The platform carriage of a server lifter runs on six rollers inside the mast's channels. Each roller needs a stub axle standing out from the carriage's side plate. Distances are from that plate's outer face.

- The plate is 10 mm thick, with a reamed 14 mm hole.
- The roller turns on a 6004 bearing (20 × 42 × 12 mm) that sits from 31.7 to 43.7 mm out and must be held both ways.
- The axle ends 46.3 mm out. An acetal button with a 10 mm shank, 6 mm long, is pressed into that end.
- A part hinged on the fixed mast passes 20 mm behind the plate's inner face. It has 1 mm of side play each way, and the carriage 0.4 mm.
- Load: 3.5 kN across the axle at the bearing's middle, and up to 1.8 kN along it, towards the plate.
- It must be replaceable. 1,800 a year.

The load stands 37.7 mm off the plate, so the root sees 3,500 × 37.7 = 132 N m. The 14 mm hole limits the spigot to 269 mm³. If clamping were lost, that and the end thrust would mean about 500 MPa, above the yield of ordinary structural steel. I turn the axle from heat-treated 42CrMo4 and zinc-plate it.

A 26 mm collar fills the distance to the bearing and spreads the moment over the plate. To keep it from tipping on its edge, the M12 nut's clamp must exceed 132 / 0.013 = 10.2 kN, about 150 MPa in the thread's 9.4 mm relief. The spigot stops 1 mm short of the plate's inner face, so the washer clamps the plate. The thread ends 17 mm behind the plate, 3 mm clear of the passing part when both run central. Their side play adds up to 1.4 mm, so at least 1.6 mm remains. A thread 2 mm longer would be only 1 mm clear, and could strike that part by 0.4 mm; this one still reaches through the washer and nut.

The bearing seat is 20.01 mm, with a groove for a standard circlip; collar and clip hold the inner ring. The outer end has a 10 mm hole, 7 mm deep, so the button's shank doesn't touch bottom.

The part in CadQuery (millimetres):

```python
"""Carriage axle."""

import cadquery as cq

PLAY, SHIM, PAD_SHIM = 0.2, (10.1, 16, 0.5), 0.8  # at each side-thrust face; shims set it, and take up wear
TIGHT_SHAFT = 0.01
FRAME_Y = 255
INNER_T = 6
RAIL_T = 15
PAD = (70, 36, 10)
B6004 = (20, 42, 12)
AXLE_COLLAR, AXLE_SPIGOT, AXLE_STUD, AXLE_STUD_L, AXLE_END, RELIEF = 26, 14, 12, 18, 2.6, (9.4, 3)  # the stud stays clear of the part that passes behind the plate
CLIP_GROOVE = (19, 1.3)
CARRIAGE_BUTTON = (36, 6)
BUTTON_SHANK = (10, 6)
CHEEK_Y = 170
CHEEK_T = 10
INNER_Y = FRAME_Y - PAD_SHIM - PAD[2] - PLAY - RAIL_T
AXLE_TIP = B6004[2] + AXLE_END
CARRIAGE_SHOULDER = INNER_Y - INNER_T - PLAY - CARRIAGE_BUTTON[1] - SHIM[2] - AXLE_TIP - CHEEK_Y


def turned(*corners):
    """A half section of (diameter, z) corners, revolved about z."""
    return (
        cq.Workplane("XZ")
        .polyline([(d / 2, z) for d, z in corners])
        .close()
        .revolve(360, (0, 0, 0), (0, 1, 0))
    )


def blind(d, depth):
    """A drilled hole with its point, down from z = 0."""
    return turned((0, 0), (d, 0), (d, -depth), (0, -depth - 0.3 * d))


shoulder = CARRIAGE_SHOULDER
grip = CHEEK_T

seat, neck, clip, tip = B6004[0] + TIGHT_SHAFT, 1 - grip, shoulder + B6004[2], shoulder + AXLE_TIP
end, spigot = neck - AXLE_STUD_L, AXLE_SPIGOT + 0.03
axle = turned(
    (0, end), (AXLE_STUD - 2.4, end), (AXLE_STUD, end + 1.2), (AXLE_STUD, neck - RELIEF[1]), (RELIEF[0], neck - RELIEF[1]),
    (RELIEF[0], neck), (spigot - 1, neck), (spigot, neck + 0.5), (spigot, 0), (AXLE_COLLAR, 0), (AXLE_COLLAR, shoulder),
    (seat, shoulder), (seat, clip), (CLIP_GROOVE[0], clip), (CLIP_GROOVE[0], clip + CLIP_GROOVE[1]),
    (seat, clip + CLIP_GROOVE[1]), (seat, tip - 0.4), (seat - 0.8, tip), (0, tip),
)
axle = axle.cut(blind(BUTTON_SHANK[0], BUTTON_SHANK[1] + 1).translate((0, 0, tip)))

result = axle
```
